Balls in a launcher's bowl build arches ahead of the outlet. A slow motor inside a round turret turns two wire springs that sweep them apart; this piece carries the springs. Heights are from the turret's top, on the shaft's axis.

- Shaft: 4 mm, ends at +9.5. A flat 1.5 mm from the axis covers its upper 8 mm.
- Turret: 30.4 mm across at the top, widening downward by 1° a side. Two screw heads, 2.4 mm high, stand on it 17 mm apart.
- Springs: two, opposite each other, pointing outward at −16.5. Each is close-wound, 6 mm outside, of 0.8 mm wire, 48 mm long.
- Torque: up to 0.4 N m, in both directions.
- Balls of 40 mm rub against it and mustn't catch.
- The piece must come off the shaft for service.
- 4,000 a year, used indoors.

The springs sit well below the shaft's end, so the hub becomes a bell over the turret. It is 37 mm across with a 2 mm wall, which leaves about 1 mm round the turret. Its roof clears the screw heads by 0.6 mm. The smooth, rounded outside lets balls slide past.

Each spring grips a 7 mm long peg. The coil's bore is 4.4 mm and the peg 4.7 mm, so the wire bites. If one spring took all 0.4 N m at its tip, 67 mm out, the peg's root would carry 0.4 × 48 / 67 = 0.29 N m, or 28 MPa. That calls for glass-filled nylon.

The mould parts through the pegs, so they need no slides. One slide forms the seat of an M3 insert in a lug. A set screw there presses on the shaft's flat, 7.7 mm above the turret, and lets the hub come off.

CAD program (build123d, mm):

```python
"""Stirring hub. A bell over the turret, with a peg for each spring. The springs sweep the floor ahead of the mouth, and break the arches that the balls build there."""

import math
from build123d import *

DRAFT = 1
FINE_DRAFT = 0.6
WALL = 2.5
THIN_WALL = 2
CLEAR_D = 3.2
OUTPUT_D, OUTPUT_FLAT, OUTPUT_L, OUTPUT_FLAT_L = 4, 1.5, 12, 8
BELL_D, BELL_TOP, BELL_KNOB, BELL_LUG, BELL_SCREW_Z = 37, 5, 12, 7, 7.7
STIRRERS = 2
STIRRER_Z = -16.5
STIRRER_D = 6
STIRRER_WIRE = 0.8
PEG_L = 7
PEG_GRIP = 0.3


def slope(angle):
    return math.tan(math.radians(angle))


def facing(at, way, x_dir=None):
    """The place at a point with z along way."""
    return Plane(at, x_dir=x_dir, z_dir=way).location


def outline(points, radii=0):
    """A polygon, its corners rounded by one radius or by one each."""
    radii = radii if isinstance(radii, (list, tuple)) else [radii] * len(points)
    with BuildSketch() as sketch:
        with BuildLine():
            Polyline(*points, close=True)
        make_face()
        for point, r in zip(points, radii):
            if r:
                fillet(sketch.vertices().sort_by_distance((*point, 0))[0], r)
    return sketch.sketch


def oblong(x0, x1, y0, y1, r=0):
    return outline([(x0, y0), (x1, y0), (x1, y1), (x0, y1)], r)


def inset(shape, by):
    with BuildSketch() as sketch:
        add(shape)
        offset(amount=-by, kind=Kind.INTERSECTION)
    return sketch.sketch


def drafted(shape, start, end, angle=FINE_DRAFT):
    """A sketch extruded from height start to end. It narrows by the draft angle, or widens if that is negative."""
    neutral, solids = Plane((0, 0, start), z_dir=(0, 0, end - start)), []
    for face in shape.faces():
        prism = Solid.extrude(face.moved(Pos(0, 0, start)), (0, 0, end - start))
        sides = [side for side in prism.faces() if abs(side.normal_at().Z) < 1e-6]
        solids.append(prism.draft(sides, neutral, angle) if angle else prism)
    return solids[0] if len(solids) == 1 else Compound(solids)


def rod(d, start, end, angle=0):
    """A round post or core pin, d across at height start, drafted likewise."""
    plane, h = Plane((0, 0, start), z_dir=(0, 0, end - start)), abs(end - start)
    return Solid.make_cone(d / 2, d / 2 - h * slope(angle), h, plane) if angle else Solid.make_cylinder(d / 2, h, plane)


def cup(shape, rim, floor, r, wall=0, angle=DRAFT):
    """The body of a drafted shell with a rounded floor edge; with a wall, the room in it."""
    floor -= math.copysign(wall, floor - rim)
    body = drafted(inset(shape, wall) if wall else shape, rim, floor, angle)
    return body.fillet(max(r - wall, 0.5), body.edges().filter_by(lambda e: abs(e.bounding_box().center().Z - floor) < 1e-4))


def turned(profile):
    """The solid of revolution about z of a profile of radii and heights."""
    return Solid.revolve(Plane.XZ * outline(profile).face(), 360, Axis.Z)


def flatted(d, flat, both=False):
    """A circle with a flat toward +y, or with two."""
    with BuildSketch() as sketch:
        Circle(d / 2)
        add(oblong(-d, d, -flat if both else -d, flat), mode=Mode.INTERSECT)
    return sketch.sketch


def stirrer_places():
    """Where each stirring spring begins on its hub, z along the spring."""
    return [Rot(0, 0, 360 * k / STIRRERS) * facing((BELL_D / 2 + 0.5, 0, STIRRER_Z), (1, 0, 0)) for k in range(STIRRERS)]


def bell(wall=0):
    with BuildSketch() as plan:
        Circle(BELL_D / 2)
    return cup(plan.sketch, STIRRER_Z, BELL_TOP, 3, wall, FINE_DRAFT)


def bell_core():
    """The seat of the set screw's insert, and the screw's way to the flat."""
    return [facing((0, 0, BELL_SCREW_Z), (0, 1, 0)) * turned([(0, OUTPUT_FLAT), (CLEAR_D / 2, OUTPUT_FLAT), (CLEAR_D / 2, BELL_LUG - 4), (2, BELL_LUG - 4), (2, BELL_D), (0, BELL_D)])]


skirt, end = STIRRER_Z - STIRRER_D / 2, OUTPUT_L - WALL
with BuildPart() as part:
    add([bell(), rod(BELL_D, STIRRER_Z, skirt, FINE_DRAFT)])
    add([bell(THIN_WALL), rod(BELL_D - 2 * THIN_WALL, STIRRER_Z, skirt, -FINE_DRAFT)], mode=Mode.SUBTRACT)
    add([rod(OUTPUT_D + 5, BELL_TOP - 1, BELL_KNOB, FINE_DRAFT), rod(OUTPUT_D + 5, BELL_TOP - 1, end - OUTPUT_FLAT_L + 0.5)])
    add(drafted(oblong(-3.5, 3.5, 0, BELL_LUG + 0.05), BELL_TOP - 1, BELL_KNOB))
    add([place * rod(STIRRER_D - 2 * STIRRER_WIRE + PEG_GRIP, -1.5, PEG_L) for place in stirrer_places()])
    add(drafted(flatted(OUTPUT_D + 0.04, OUTPUT_FLAT + 0.02), end, 0, -FINE_DRAFT), mode=Mode.SUBTRACT)
    add(bell_core(), mode=Mode.SUBTRACT)

result = part.part
```
